We need the piece that joins a lifting link to the underside of a robot's rising frame, a welded steel plate 12 mm thick. Taking the link's 20 mm pin as the datum, the frame's underside is 34 mm above it. The link runs along the outer side, the middle of its thickness 9.2 mm from this piece's outer face, and the pin sticks out to carry it. The worst push is 4.2 kN upward, when the load is off centre and the robot brakes. Another such piece shares the pin's axis on the far side of the frame, and the two bores must line up. Four go into a robot, 3,200 into a year's production.

The pin is held on one side only, so the push also bends the lug sideways. With a 15 mm plate the lever is 9.2 + 7.5 = 16.7 mm and the moment 70 N·m.

The weakest section is beside the pin, where 20 mm of the 40 mm width is left. There the bending gives 94 MPa and the push 14 more, well under S355's yield.

The shape is a plain tongue with a round end of 20 mm radius about the pin, laser-cut and faced to thickness so that the pin's retaining ring seats. Its straight top edge is welded to the frame. The 20 mm bore is reamed after welding, in line with the one opposite, since two bores finished beforehand would not stay in line.

The model, in FreeCAD:

```python
"""Frame lug, drawn lying flat: the pin's axis is z, and +y points up to the frame."""

import FreeCAD as App
import Part
from FreeCAD import Vector

LEAD = 0.5
STROKE = 60
THROW = STROKE / 2
SHAFT_Z = 86
LINK_L = 100
PLATE_T = 15
PIN_D = 20
FRAME_Z = 250
LUG_Z, LUG_W = SHAFT_Z + THROW + LINK_L, 40


def lead_in(part, *diameters, top_only=False, size=LEAD):
    """Chamfers the mouths of a plate's bores of these diameters."""
    box = part.BoundBox
    levels = [box.ZMax] if top_only else [box.ZMin, box.ZMax]
    rims = [e for e in part.Edges if isinstance(e.Curve, Part.Circle) and e.isClosed() and any(abs(2 * e.Curve.Radius - d) < 1e-4 for d in diameters)]
    return part.makeChamfer(size, [e for e in rims if any(abs(e.Curve.Center.z - z) < 1e-4 for z in levels)])


r = LUG_W / 2
top = FRAME_Z - LUG_Z
outline = Part.Wire([
    Part.Arc(Vector(-r, 0, 0), Vector(0, -r, 0), Vector(r, 0, 0)).toShape(),
    Part.LineSegment(Vector(r, 0, 0), Vector(r, top, 0)).toShape(),
    Part.LineSegment(Vector(r, top, 0), Vector(-r, top, 0)).toShape(),
    Part.LineSegment(Vector(-r, top, 0), Vector(-r, 0, 0)).toShape(),
])
lug = Part.Face(outline).extrude(Vector(0, 0, PLATE_T))
lug = lug.cut(Part.makeCylinder(PIN_D / 2, PLATE_T))
lug = lead_in(lug, PIN_D)

result = lug
Part.show(result)
```
